When a robot arm is stopped at speed, its brake star must slip on the motor shaft instead of breaking the gear. Two equal plates, one on each side of the star, turn with the shaft and squeeze the star between them.
- Shaft: Ø21.98 with one flat, 10.2 from the axis. The plates must slide along it freely.
- A spring presses the first plate with 105 N on a ring of Ø25.4 to Ø28.6. A circlip, about Ø25.6 outside, backs the second.
- Friction washers, Ø35 to Ø41 and 0.5 thick, friction 0.35, are bonded to the side toward the star.
- Room: Ø44 across, and 2 mm of length for both plates together.
- 12,000 a year.

Each plate passes on 0.35 × 105 N × 19 mm = 0.70 N m, and all of it goes through the flat. With play, the flat bears near its end, about 4.1 mm from the middle, so the edge there sees some 170 N on a thin plate. Soft sheet would bruise and then stick on the shaft. Hard 301 strip resists that and does not rust.

At 12,000 a year one stamping tool cuts the outline and the bore together. The bore is Ø22.1 with its flat at 10.25, which gives at least 0.05 mm of play all round for sliding.

The outside is Ø41, as wide as the friction washer. Spring and circlip press further in, so each plate bends. The circlip's edge lies 6.2 mm inside the washer's middle. Nothing clamps the plate there, so it dishes as a ring: at 0.8 mm the edge of its bore sees about 150 MPa, and hard 301 bears over 900. Two plates take 1.6 of the 2 mm.

The part in build123d (millimetres):

```python
"""Large clutch plate."""

from types import SimpleNamespace
from build123d import *

SHOULDER_OFFSET = 140.5  # base axis to upper arm
WRIST_OFFSET = 102.5  # forearm to J5, and J4 to J6
MODULE = dict(
    name=("Large", "Small"),
    r=(58, 38),  # barrel
    port_r=(57, 37),
    blend=(4, 4),  # between barrel and port
    front=(-62, -45),  # front face of the housing
    out=(71, 53),  # centre to the rim of the neighbour's port
    span=(SHOULDER_OFFSET, WRIST_OFFSET),
    rim=(48, 30),  # height of the slanted rim on the axis
    slant=(14, 15),
    crease=((-65, -58, -44, -39, -45, -54, -58), (-42, -38, -30, -29, -34, -40, -42)),  # wavy step, each 30 degrees from the port
    top=(79, 59),  # of the cap
    cap_wall=(2.5, 2),
    cap_edge=(6, 1.5),
    cap_fillet=(1.25, 1),  # of its inside corners, half the wall
    facet=((37, 10), (24, 20)),  # the cap's top falls away on both sides: from where, and how steeply
    bead=(2, 2.5),  # round the cap's rim
    bay=(10, 8.5),  # recess for a cap screw
    cap_seat=(77, 56.3),  # under the cap screws' heads
    post_r=(43, 29),
    post_angles=((45, 135, 225, 315), (60, 180, 300)),
    cap_post=(15, 8),
    screw=(4, 3),  # of coupling, gear and flanges
    flange_r=(54, 35),
    recess=(6, 5),  # of the port, for the flange
    gap=(4.6, 3.6),  # spanner gap
    gap_r=(42, 25),
    coupling_r=(48.5, 30.5),
    coupling_angles=([a for a in range(15, 360, 30) if a % 45], [a for a in range(0, 360, 30) if a % 180]),
    coupling_screw=(16, 12),
    coupling_washer=((8, 0.8), (6, 0.6)),  # captive, ISO 10673 type S; it passes the keyhole with the head
    coupling_thread=(12, 8),
    keyhole=(9, 7),
    locator=(3, 2.5),  # radial locating screw
    locator_angle=(7, 0),
    band=(6, 5),
    port_rings=((17, 20, 41, 44, 53), (11, 13, 25.5, 27.5, 34)),  # edges of the port's pockets
    port_rib=(3, 2),
    port_floor=(29, 22),
    open_pockets=(2, 4),  # inner pockets that are merged for the wires
    way=(18, 14),  # width of the wire way
    ratio=(121, 101),  # gears of 120 and 100 to 1 with the flexspline held
    gear_r=(55, 35),
    gear_length=(34, 23.5),
    gear_ring=(25, 16.5),  # width of its crossed roller bearing
    gear_screw_r=(51, 32),
    gear_screws=(12, 8),
    gear_screw=(35, 25),
    output_r=(42.5, 25),
    output_bore=(32, 18.5),
    output_screw_r=(38.5, 22),
    output_screw=(16, 14),
    cam_thread=(3, 2),
    cam_screw=(25, 16),
    disc=(4, 3),  # thickness of the front flange
    front_bearing=((30, 42, 7), (20, 32, 7)),
    rear_bearing=((25, 37, 7), (17, 26, 5)),
    rear_boss=(3, 0),  # sets that bearing toward the rotor, which gives the clutch spring its length
    tail_bearing=((17, 23, 4), (10, 15, 4)),  # on the wire tube
    seal_r=(18.5, 14),
    inner_seal_r=(16, 11),
    hub_o_ring=((19.5, 1.5), (12, 1)),  # bore and cord; round the hub's spigot
    output_o_ring=((66.5, 1.5), (38.5, 0.6)),  # in the gear maker's groove, under the output flange
    gear_o_ring=((92, 1.5), (56, 1)),  # in the front flange, under the gear ring
    stator_r=(42.5, 25),
    stator_bore=(31.5, 17.5),
    stack=((-9.5, 13.5), (-6, 2)),
    winding=(5.5, 4),
    stator_rim=(2.2, 1.6),
    rotor_bore=(25.5, 13),
    sleeve=(4, 3.5),  # wall round the stator
    wall=(3.5, 3),
    deck=(21.5, 8.5),  # seat of the rear flange
    deck_bore=(41, 24),
    deck_screw_r=(48, 28.5),
    deck_angles=((75, 165, 195, 285), (22.5, 112.5, 247.5, 337.5)),
    shaft_bore=(9, 5.5),
    tail_r=(11, 7),  # of the motor shaft
    shaft_flat=(0.8, 0.6),  # drives the clutch plates
    clutch_spring=((25.4, 28.6), (17.4, 19.8)),  # bore and outside of the wave spring
    clutch_strip=(0.6, 0.3),  # its thickness
    clutch_free=(11, 10),
    lining_bore=(17.5, 10.5),  # of the friction washers
    circlip=((21, 1.2, 4.2), (13.4, 1, 3.5)),  # DIN 471: groove, thickness and lug
    tube_bore=(7, 4.1),
    hub_r=(18, 13.5),
    hub_boss=(11, 7),
    hub_screw_r=(14, 10),
    pin_angle=(270, 240),
    reader_angle=(90, 120),
    encoder_r=(20.5, 13),
    board_r=(49, 33),
    wire=(2.6, 2.2),  # power wire
    phase_wire=(2.2, 1.3),
    riser=(46, 31),  # where the wires rise past the board
    notch=(40, 27),  # its width in carrier and board
    terminal=((9, 10, 11.4), (7.6, 7, 9.2)),  # depth, width and height of the screw terminal
    terminal_x=(22, 13),  # of the onward terminal
    terminal_pitch=(5, 3.5),
    feed_at=((31, -14.5), (18.5, -9)),  # the terminal that the port's wires enter
    bus_at=((33, 13), (20, 8.5)),
    motor_x=(13, 9),  # of the motor socket's pins
    motor_pins=((3.5, 1.9), (2.5, 1.2)),  # pitch and hole
    motor_pegs=((10, 13, 1), (7.2, 5, 1.7)),  # how far before the pins, how far apart, and their holes
    motor_plug=((24, 16.4, 5.4), (17, 8.5, 4)),
)
LARGE, SMALL = (SimpleNamespace(**{key: pair[k] for key, pair in MODULE.items()}) for k in (0, 1))
PROUD = 0.6
REAR_FLANGE, REAR_SPIGOT = 6.5, 1.5
SEAL_WIDTH = 4
LOWER_POST = 15
MIDDLE_POST = 12
CARRIER, BOARD = 3, 1.6
HUB_SINK = 3
BUSH_LENGTH = 4
BEARING_FLANGE = (0.75, 0.8)  # of the tail bearing
STAR = 2
LINING = 0.5
CLUTCH_PLATE = 0.8
CLUTCH_PLAY = 0.05
PIN_STROKE = 2.5
PIN_SLEEVE, SLEEVE_SINK = (8, 8), 7  # drill bush DIN 179
SOLENOID = (10, 12, 11)
ENCODER = 5
READER = (8, 18, 5)
READER_GAP = 0.4
for m in (LARGE, SMALL):
    m.port = m.span - m.out  # centre to the rim of its own port
    m.face = -m.out - m.recess  # of the output flange
    m.plate = PROUD - m.out  # back of its keyhole plate
    m.back = m.front - 0.5  # of the output flange, on the gear
    m.gear_end = m.back + m.gear_length
    m.shoulder = m.gear_end + m.disc
    m.shaft_end = m.gear_end - 3
    m.cam_screw_r = (m.front_bearing[0] / 2 + m.shaft_bore) / 2
    m.cam_seat = m.shaft_end + 2.5 * m.cam_thread - m.cam_screw
    m.front_seat = m.gear_end + SEAL_WIDTH + 1
    m.rear_face = m.deck - REAR_SPIGOT
    m.rear_seat = m.rear_face - m.rear_boss
    m.floor = m.deck + REAR_FLANGE
    m.pin_r = m.encoder_r + SOLENOID[0] / 2 + 1
    m.pin_seat = m.floor - SLEEVE_SINK + PIN_SLEEVE[1]
    m.star = m.pin_seat + PIN_STROKE
    m.clutch = (m.star - LINING - CLUTCH_PLATE, m.star + STAR + LINING + CLUTCH_PLATE)
    m.clutch_fitted = m.clutch[0] - m.rear_seat - m.rear_bearing[2]
    m.fast_ring = m.clutch[1] + m.circlip[1]
    m.groove = (m.clutch[1] - 0.1, m.fast_ring)
    m.carrier = m.floor + LOWER_POST
    m.board = m.carrier + CARRIER + MIDDLE_POST
    m.post_top = m.board + BOARD + m.cap_post
    m.tube_r = m.tail_bearing[0] / 2
    m.tube = (m.face + HUB_SINK + BUSH_LENGTH, m.carrier + CARRIER + BEARING_FLANGE[1] + ENCODER)
    m.lead_r = (m.stator_r + m.stator_bore) / 2
    m.socket_r = m.board_r - 7
    m.grommet_r = m.socket_r + 1.5
    m.reader_r = m.encoder_r + READER_GAP + READER[0] / 2
    m.gear_angles = [(k + 0.5) * 360 / m.gear_screws for k in range(m.gear_screws)]
    m.port_plane = Plane((m.port, 0, 0), x_dir=(0, 0, 1), z_dir=(1, 0, 0))
    m.rim_plane = Plane(Pos(0, 0, m.rim) * Rot(0, -m.slant, 0))
m = LARGE

with BuildPart() as piece:
    with BuildSketch():
        Circle(m.encoder_r)
        Circle(m.tail_r + CLUTCH_PLAY, mode=Mode.SUBTRACT)
        with Locations((m.shaft_flat - m.tail_r - CLUTCH_PLAY, 0)):
            Rectangle(2 * m.shaft_flat, m.tail_r, align=(Align.MAX, Align.CENTER))
    extrude(amount=CLUTCH_PLATE)

result = piece.part
```
